Counterweights, 6 kg in all, have to hang behind a camera platform to balance its prompter. This part connects them; 120 are needed a year. Measure from the platform's rear lower edge. Two M6 screws come down through the platform, 20 forward of that edge and 22 either side of the middle. The first weight is a steel bar 160 long that bears with a flat 22 high. The middle of that flat lies 8.5 forward and 34.5 down, and the face that it bears on looks backward and 30 degrees downward. The weight's two M8 bolts sit 50 to one side of the middle and 30 to the other. The stack's centre of mass lies 76 out from the flat, square to it.

One section does the whole job, so the bracket is a slice of bevelled 6061 strip, sawn 120 long and then drilled and tapped.

The section is 40 deep under the platform and 45 high. Its flat top lies against the platform with its rear edge flush. The sloping face is 29 long, which supports the full 22 of the weight's flat, and the underside runs square to it.

The stack's centre lies 97 behind the bracket's front edge, about which it tries to swing down. With the M6 screws 20 from that edge, 59 N x 97 / 20 = 286 N, or 143 N in each. Their threads are 12 deep.

The M8 threads go 18 deep, square to the sloping face, where the solid section has room for them.

The model, in CadQuery:

```python
"""Weight bracket. Its origin is the middle of its upper front edge, 40 forward of the platform's rear lower edge; x runs backward and z up.
The places among the constants count from the whole product's origin."""

import math
import cadquery as cq

PITCH = {3: 0.5, 4: 0.7, 5: 0.8, 6: 1.0, 8: 1.25, 12: 1.75}
PLATFORM_Z = 954
PLATFORM_X = (-83, 175)
WEIGHT_SLOPE = 30
WEIGHT_BOLTS = (-50, 30)
WEIGHT_THREAD = 18
WEIGHT_SEAT = (166.5, 919.5)  # x and z of the middle of the first weight's flat
BRACKET_X, BRACKET_HALF, BRACKET_SCREWS = 135, 60, [(155, -22), (155, 22)]


def polar(radius, angle):
    return radius * math.cos(math.radians(angle)), radius * math.sin(math.radians(angle))


def tapped(body, plane, points, m, depth):
    """A blind thread; the core hole goes three pitches deeper."""
    return (
        body.copyWorkplane(cq.Workplane(plane))
        .pushPoints(points)
        .hole(m, depth)
        .pushPoints(points)
        .hole(m - PITCH[m], depth + 3 * PITCH[m])
    )


seat, up = cq.Vector(WEIGHT_SEAT[0] - BRACKET_X, WEIGHT_SEAT[1] - PLATFORM_Z), cq.Vector(*polar(1, 90 - WEIGHT_SLOPE))
back = PLATFORM_X[1] - BRACKET_X
toe, knee = seat - up * 12, seat + up * ((back - seat.x) / up.x)
weight_face = cq.Plane(origin=(seat.x, 0, seat.y), xDir=(0, 1, 0), normal=(up.y, 0, -up.x))  # z runs down the stack

bracket = (
    cq.Workplane("XZ")
    .polyline([
        (0, 0),
        (0, toe.y + toe.x * math.tan(math.radians(WEIGHT_SLOPE))),
        (toe.x, toe.y),
        (knee.x, knee.y),
        (back, 0),
    ])
    .close()
    .extrude(BRACKET_HALF, both=True)
)
bracket = tapped(bracket, weight_face, [(y, 0) for y in WEIGHT_BOLTS], 8, WEIGHT_THREAD)
bracket = tapped(bracket, cq.Plane.XY(), [(x - BRACKET_X, y) for x, y in BRACKET_SCREWS], 6, 12)

result = bracket
```
